The forearm of a 20 kg robot links the J4 spindle to the wrist. Distances along the J4 axis run from the spindle's face, in mm.

- Spindle: 62 pilot, eight M8 on 82.
- J5 axis: square to J4, at 591. Its bearing, 95 across with twelve M4 screws on 83, seats 62 to one side of the J4 axis. Between it and the wrist sits a shaft seal, 72 across and 7 wide. The wrist stands on the J4 axis.
- On that same side: two motors, 60 square and 120 long, faces at 386, axes about 70 off and 62 apart. Ahead of them is a gear block, 124 wide, on a seat 73 off the axis. The gears run in oil; the motors stay dry.
- A 22 mm hose conduit follows the J4 axis. The motors' leads, a 10 mm bundle, come through the spindle beside it and reach the motors through a seal in a 26 mm hole.
- One flank has threads for the user's equipment: four M8 on a pad and four M6 in a row. Screws blank them until they are used.
- Wrist and tool, up to 120 across and starting 61 from J5, swing ±140°.
- Root moment: 270 N m static, about three times that in acceleration.
- IP54; 120 a year.

Mass this far out loads every joint behind it, so I cast it in A356. Sand casting suits 120 a year, and one core forms both the motor trough and the hose tunnel.

The trough opens away from the wrist, under a screwed cover, so motors and gears go in from one side. It is 126 mm wide with walls of about 10 mm. A machined seat across it takes a bulkhead between oil and motors.

Only the trough's side continues to J5, as a single cheek. The rest is cut back and scalloped, which lets the tool swing its ±140°. A gusset stiffens the step. The cheek's floor is 12 mm thick under the gear block, with a boss round the J5 bore that gives the M4 screws 8 mm of thread.

The J5 bore and the gear block's seat are cut in one set-up, because the gear mesh depends on both.

The part in CadQuery (millimetres):

```python
"""Forearm. x runs along the J4 axis, with the spindle's face at x = 244 and J5 at x = 835; the motors and the cheek lie on the -y side."""

import math
import cadquery as cq

FOREARM = 835
STOCK = 3
J4_CIRCLE = 82
MOTOR_PLATE = 15
PASSAGE, ROOT_X, MOUTH_X, STEP_X, TAPER_X = 50, 244, 632, 688, (730, 804)
J5_SWING, TOOL_ROOM, GUSSET_X, GUSSET_HALF = 140, 126, 750, 26
CHEEK_IN, CHEEK_RELIEF, J5_BEARING_Y, BLOCK_SEAT_Y, TROUGH_FLOOR, SEAM_Y, RIM_Y = -54, -61, -62, -73, -34, -88, -118
WRIST_MOTOR_X = 630
BLOCK_NOSE_X = 780
BLOCK_X, BULKHEAD_HALF, BULKHEAD_FLOOR = WRIST_MOTOR_X + MOTOR_PLATE, 65, TROUGH_FLOOR + 2
WRIST_BLOCK_SCREWS, WRIST_BLOCK_DOWELS = [(x, 0) for x in (680, 710, 725, 770)], [(695, 0), (740, 0)]
FOREARM_COVER_SCREWS = [(x, s * z) for s in (-1, 1) for x, z in ((411, 62), (475, 67.5), (545, 67.5), (610, 67.5), (665, 67.5), (722, 67.5), (780, 59.5), (835, 56), (885, 25))]
GLAND_Y = -51
J5_CASE_CIRCLE = 83
PITCH = {4: 0.7, 6: 1, 8: 1.25}
CENTRE = ((0, 0),)
ZERO_MARKS = {"J4": ("x", ROOT_X, ROOT_X + 3, (-2, 2, 54, 64)),
              "J5": ("y", CHEEK_IN, CHEEK_IN - 3, (FOREARM - 64, FOREARM - 54, -2, 2))}


def spot(axis, h, u=0, v=0):
    """The point at h along an axis; u and v are the other two coordinates, in the order x, y, z."""
    return {"x": (h, u, v), "y": (u, h, v), "z": (u, v, h)}[axis]


def across(axis, h):
    return cq.Workplane({"x": "YZ", "y": "XZ", "z": "XY"}[axis], origin=spot(axis, h))


def circle_of(d, count, first=0, centre=(0, 0)):
    angles = [math.radians(first + 360 * k / count) for k in range(count)]
    return [(centre[0] + d / 2 * math.cos(a), centre[1] + d / 2 * math.sin(a)) for a in angles]


def outline(corners):
    """A sketch through corners (u, v) or (u, v, radius)."""
    points = [c[:2] for c in corners]
    if sum(a[0] * b[1] - b[0] * a[1] for a, b in zip(points, points[1:] + points[:1])) < 0:
        points.reverse()
    sketch = cq.Sketch().face(cq.Wire.makePolygon([cq.Vector(u, v, 0) for u, v in points], close=True))
    for c in corners:
        if len(c) > 2 and c[2]:
            sketch = sketch.vertices(cq.selectors.NearestToPointSelector((c[0], c[1], 0))).fillet(c[2]).reset()
    return sketch


def rectangle(u0, u1, v0, v1, r=0):
    return outline([(u0, v0, r), (u1, v0, r), (u1, v1, r), (u0, v1, r)])


def prism(sketch, h0, h1, axis="z", draft=0):
    """Extrudes a sketch from h0 to h1; with draft it narrows toward h1."""
    return across(axis, h0).placeSketch(sketch).extrude(h0 - h1 if axis == "y" else h1 - h0, taper=draft)


def block(x0, x1, y0, y1, z0, z1):
    return cq.Workplane("XY").box(x1 - x0, y1 - y0, z1 - z0, centered=False).translate((x0, y0, z0))


def lofted(axis, sections, ruled=False):
    """A loft through sections (h, sketch) along an axis."""
    wires = [face.outerWire() for h, sketch in sections for face in sketch.moved(across(axis, h).plane.location)]
    return cq.Workplane(obj=cq.Solid.makeLoft(wires, ruled))


def turned(profile, axis="z", at=CENTRE):
    """Revolves a closed profile of (diameter, h) or (diameter, h, radius) about each place."""
    half = outline([(p[0] / 2, *p[1:]) for p in profile])
    solid = cq.Workplane("XZ").placeSketch(half).revolve(360, (0, 0, 0), (0, 1, 0)).val()
    places = [cq.Plane(spot(axis, 0, u, v), spot(axis, 0, 1), spot(axis, 1)) for u, v in at]
    return cq.Workplane("XY").newObject([solid.moved(place.location) for place in places])


def bore(start, *steps, axis="z", at=CENTRE, edge=0.5):
    """Steps (diameter, end), with a lead-in chamfer on each edge of the metal."""
    way = math.copysign(edge, steps[0][1] - start)
    points = [(0, start)]
    for d, end in steps:
        points += [(d + 2 * edge, start), (d, start + way)] if edge else [(d, start)]
        points.append((d, end))
        start = end
    return turned(points + [(0, start)], axis, at)


def rod(d, h0, h1, axis="z", at=CENTRE):
    return bore(h0, (d, h1), axis=axis, at=at, edge=0)


def tapped(m, face, end, axis="z", at=CENTRE):
    """Blind threads from face to end, drilled three pitches deeper."""
    return bore(face, (m, end), (round(m - PITCH[m] + 0.01, 1), end + math.copysign(3 * PITCH[m], end - face)), axis=axis, at=at, edge=0)


def dowel_holes(d, face, end, axis="z", at=CENTRE):
    """Blind, and drilled 2 deeper than they are reamed."""
    return bore(face, (d, end), (round(d - 0.2, 1), end + math.copysign(2, end - face)), axis=axis, at=at, edge=0)


def zero_mark(joint):
    axis, face, floor, sides = ZERO_MARKS[joint]
    return prism(rectangle(*sides, 1.9), face, floor, axis)


FOREARM_ROOT = [(252, -52, 30, 60, 52, 30, 44, 50, 44), (300, -54, 34, 62, 52, 29, 38, 24, 18), (350, -86, 57, 70, 53, 28, 22, 15, 12), (400, RIM_Y - STOCK, 73.5, 76, 54, 28, 4, 14, 12)]
FOREARM_BEAM = [FOREARM_ROOT[-1], (TAPER_X[0], *FOREARM_ROOT[-1][1:]), *[(x, RIM_Y - STOCK, 61.5, 64, 54, 28, 4, 14, 12) for x in (TAPER_X[1], 905)]]
FOREARM_PAD, PAD_Z = [(x, y) for x in (526, 610) for y in (-10, -57)], -77
EDGE_SCREWS, EDGE_Z = [(404 + 68 * k, -96) for k in range(4)], -71.5
TROUGH_X, TROUGH_END = 412, WRIST_MOTOR_X + 39
HAUNCH_ROOM = [(316, -48, 36, 20), (350, -73, 47, 12), (385, -99, 57, 8), (402, -106, 55, 8)]  # x, floor, half width and corner: it follows the skin, for an even wall
BULKHEAD_SEAT = (WRIST_MOTOR_X - 10, BLOCK_X + 13, -BULKHEAD_HALF, BULKHEAD_HALF)
BLOCK_SEAT = [(x, s * z, 6) for s in (-1, 1) for x, z in ((TROUGH_END - 8, 62), (STEP_X, 62), (BLOCK_NOSE_X + 7, 53))[::s]]


def forearm_section(x, low, side, half, top, roof, r_low, r_side, r_top):
    below, above = math.atan2(half - side, -low), math.atan2(half - roof, top - 5)
    ridge = r_side * math.sin((above - below) / 2) / math.cos((above + below) / 2)  # puts the widest line on the parting
    return x, outline([(low, -side, r_low), (ridge, -half, r_side), (top, -roof, r_top), (top, roof, r_top), (ridge, half, r_side), (low, side, r_low)])


def forearm_skin():
    nose = block(FOREARM, 920, -130, 70, -90, 90).cut(
        turned([(0, -130), (123.5, -130), (132, 70), (0, 70)], "y", [(FOREARM, 0)]))
    seam = block(392, 920, RIM_Y - 10, SEAM_Y, -90, 90).cut(
        lofted("y", [(SEAM_Y, forearm_lid(380)), (RIM_Y - 10, forearm_lid(380, 0.8))], ruled=True))
    # the gripper at both ends of J5's swing
    gripper = cq.Workplane("XY", origin=(0, 0, 50)).circle(TOOL_ROOM / 2).extrude(200)
    low_end, high_end = [gripper.rotate((0, 0, 0), (0, 1, 0), 90 + s * J5_SWING).translate((FOREARM, 0, 0)) for s in (-1, 1)]
    tool_room = low_end.union(high_end).intersect(block(600, 920, CHEEK_IN + STOCK, 70, -90, 90))
    return (
        lofted("x", [forearm_section(*row) for row in FOREARM_ROOT])
        .union(lofted("x", [forearm_section(*row) for row in FOREARM_BEAM], ruled=True))
        .union(turned([(0, ROOT_X - STOCK - 2), (118, ROOT_X - STOCK), (118, 262, 4), (96, 276), (0, 276)], "x"))
        .cut(nose)
        .cut(seam)
        .union(prism(rectangle(510, 626, PAD_Z - 3.5, -66, 2), 0, -72, "y", 1.2))
        .cut(prism(outline([(MOUTH_X - 8, 70), (MOUTH_X + 26, -8, 10), (STEP_X - 3, -23, 4), (STEP_X, CHEEK_IN + STOCK), (930, CHEEK_IN + STOCK), (930, 70)]), -90, 90))
        .cut(tool_room)
        .union(prism(outline([(STEP_X - 8, -28), (STEP_X, -28), (GUSSET_X, CHEEK_IN + STOCK), (GUSSET_X, CHEEK_IN), (STEP_X - 8, CHEEK_IN)]), -GUSSET_HALF, GUSSET_HALF))
    )


def trough_outline():
    side = [(TROUGH_X, 63, 22), (TAPER_X[0], 63, 10), (TAPER_X[1], 51, 30), (FOREARM + 51, 51, 50)]
    return outline(side + [(x, -z, r) for x, z, r in side[::-1]])


def forearm_room():
    """The trough for the wrist's motors and gears, the tunnel for the tool lines and the cable hole between them."""
    tunnel = [(x, outline([(low, -half + 1, 10), (0, -half, 10), (top, -22, 10), (top, 22, 10), (0, half, 10), (low, half - 1, 10)]))
              for x, low, half, top in ((316, -44, 46, 43), (400, -27, 62, 46), (STEP_X + 4, -27, 62, 46))]
    haunch = [(x, outline([(low, -half, r), (-10, -half), (-10, half), (low, half, r)])) for x, low, half, r in HAUNCH_ROOM]
    return (
        prism(trough_outline(), RIM_Y - STOCK - 1, TROUGH_FLOOR, "y")
        .cut(prism(outline([(TROUGH_END, 0), (TROUGH_END, BLOCK_SEAT_Y - 2, 4), (900, BLOCK_SEAT_Y - 2), (900, 0)]), -70, 70))
        .union(turned([(0, 230), (PASSAGE + 4, 230), (PASSAGE + 4, 274), (76, 290), (76, 330), (0, 330)], "x"))
        .union(lofted("x", tunnel, ruled=True))
        .union(lofted("x", haunch, ruled=True))
        .union(rod(26, 396, 420, "x", [(GLAND_Y, 0)]))
    )


def cheek_outline():
    side = [(GUSSET_X, GUSSET_HALF, 0), (STEP_X + 1, GUSSET_HALF, 11), (STEP_X + 1, 100, 0), (920, 100, 0)]
    return outline(side + [(x, -z, r) for x, z, r in side[::-1]])


def forearm_lid(rear=401, less=0):
    wide, narrow = 72.5 - less, 61 - less
    side = [(rear, wide, 10), (TAPER_X[0], wide, 60), (TAPER_X[1], narrow, 60), (FOREARM + narrow, narrow, narrow - 1)]
    return outline(side + [(x, -z, r) for x, z, r in side[::-1]])


wrist = [(FOREARM, 0)]
result = (
    forearm_skin()
    .cut(forearm_room())
    .intersect(block(ROOT_X, 920, RIM_Y, 70, -90, 90))
    .cut(bore(ROOT_X, (62, ROOT_X + 6), axis="x"))
    .cut(tapped(8, ROOT_X, ROOT_X + 19, "x", circle_of(J4_CIRCLE, 8, 22.5)))
    .cut(prism(cheek_outline(), CHEEK_RELIEF, CHEEK_IN + STOCK, "y"))
    .union(rod(118, J5_BEARING_Y, CHEEK_IN, "y", wrist))
    .cut(prism(outline(BLOCK_SEAT), BLOCK_SEAT_Y - 4, BLOCK_SEAT_Y, "y"))
    .cut(prism(rectangle(*BULKHEAD_SEAT, 11), RIM_Y, BULKHEAD_FLOOR, "y"))
    .cut(rod(100, BLOCK_SEAT_Y - 4, BLOCK_SEAT_Y, "y", wrist))
    .cut(bore(BLOCK_SEAT_Y, (95, J5_BEARING_Y), (72, CHEEK_IN), axis="y", at=wrist))
    .cut(rod(4, J5_BEARING_Y, CHEEK_IN, "y", circle_of(J5_CASE_CIRCLE, 12, 0, wrist[0])))
    .cut(tapped(6, BLOCK_SEAT_Y, BLOCK_SEAT_Y + 14, "y", WRIST_BLOCK_SCREWS[:3]))
    .cut(rod(6, BLOCK_SEAT_Y, CHEEK_RELIEF, "y", WRIST_BLOCK_SCREWS[3:]))
    .cut(dowel_holes(6, BLOCK_SEAT_Y, BLOCK_SEAT_Y + 11, "y", WRIST_BLOCK_DOWELS))
    .cut(tapped(4, RIM_Y, RIM_Y + 11, "y", FOREARM_COVER_SCREWS))
    .cut(block(500, 640, -80, 10, PAD_Z - 10, PAD_Z))
    .cut(rod(8, PAD_Z, -58, at=FOREARM_PAD))
    .cut(rod(12.5, EDGE_Z - 5, EDGE_Z, at=EDGE_SCREWS))
    .cut(tapped(6, EDGE_Z, EDGE_Z + 10, at=EDGE_SCREWS[:1]))
    .cut(rod(6, EDGE_Z, -60, at=EDGE_SCREWS[1:]))
    .cut(zero_mark("J4"))
    .cut(zero_mark("J5"))
)
```
